Between the lens bracket of a line camera and its sensor board we need a dark, rigid distance piece. The camera sits inside a wafer pre-aligner and measures the wafer's edge.

Coordinates are from the lens's axis, with x toward the frame's upright. The bracket's flat underside is 25 mm above the board's upper face; the optics fix that distance. The bracket has 4.5 mm holes at x ±22, y ±15.5 mm, through which M3 screws come from above. The piece is slid under it until the row of pixels lies right, then clamped.

The board covers x -29 to 49 and y ±24 mm. Its 3.2 mm holes are at x 5 and 22, y ±15.5 mm. They lie over a service hatch, so that the board can be taken off from below with the piece left in place. The sensor on it is 41.6 x 10 mm, centred on the axis, and needs a free view up to the lens.

The load is little more than the board's 15 g. It works at 15 to 35 °C. Plan for 400 a year.

A frame milled from 6061 gives two flat faces 25 mm apart, and its closed walls keep side light off the pixels. Black anodising cuts what reflects inside.

The opening is 46 x 20 mm and runs right through. It leaves 2.2 mm at each end of the sensor and 5 mm at each side. Its corners have a 5.5 mm radius, so a 10 mm cutter can go round them.

Outside it is 54 x 40 mm. That makes the long walls 10 mm thick, enough for M3 threads with 3 mm of metal outside them and 4 mm inside.

Four threads in the top take the screws from the bracket. Four in the underside hold the board, all on the hatch's side of the axis, so the board comes off without disturbing the adjusted position. At x = 22 mm upper and lower holes share one line. Each is drilled 9.5 mm deep, so 25 - 19 = 6 mm stays solid between them.

CAD program (CadQuery, mm):

```python
"""Sensor hood."""

import cadquery as cq

PITCH = {2.5: 0.45, 3: 0.5, 4: 0.7, 5: 0.8}
TAP_DEPTH = {2.5: 6.5, 3: 8, 4: 10, 5: 6}
HOOD_L, HOOD_W, HOOD_H, HOOD_R, HOOD_ROOM, HOOD_ROOM_R, HOOD_SCREWS = 54, 40, 25, 4, (46, 20), 5.5, (44, 31)
SENSOR_SCREWS = [(x, s * HOOD_SCREWS[1] / 2) for s in (-1, 1) for x in (5, HOOD_SCREWS[0] / 2)]  # all four lie over the hatch


def corners(pitches, x=0, y=0):
    """The four corners of a rectangular pattern about x, y."""
    return [(x + i * pitches[0] / 2, y + j * pitches[1] / 2) for j in (-1, 1) for i in (-1, 1)]


def tap(places, d, depth=None):
    """A blind thread, drilled three pitches deeper."""
    depth = depth or TAP_DEPTH[d]
    return places.cboreHole(d - PITCH[d], d, depth, depth + 3 * PITCH[d])


room = cq.Workplane("XY").rect(*HOOD_ROOM).extrude(HOOD_H).edges("|Z").fillet(HOOD_ROOM_R)
hood = cq.Workplane("XY").rect(HOOD_L, HOOD_W).extrude(HOOD_H).edges("|Z").fillet(HOOD_R).cut(room)
hood = tap(hood.faces(">Z").workplane(origin=(0, 0, HOOD_H)).pushPoints(corners(HOOD_SCREWS)), 3)
hood = tap(hood.faces("<Z").workplane(origin=(0, 0, 0)).pushPoints(SENSOR_SCREWS), 3)

result = hood
```
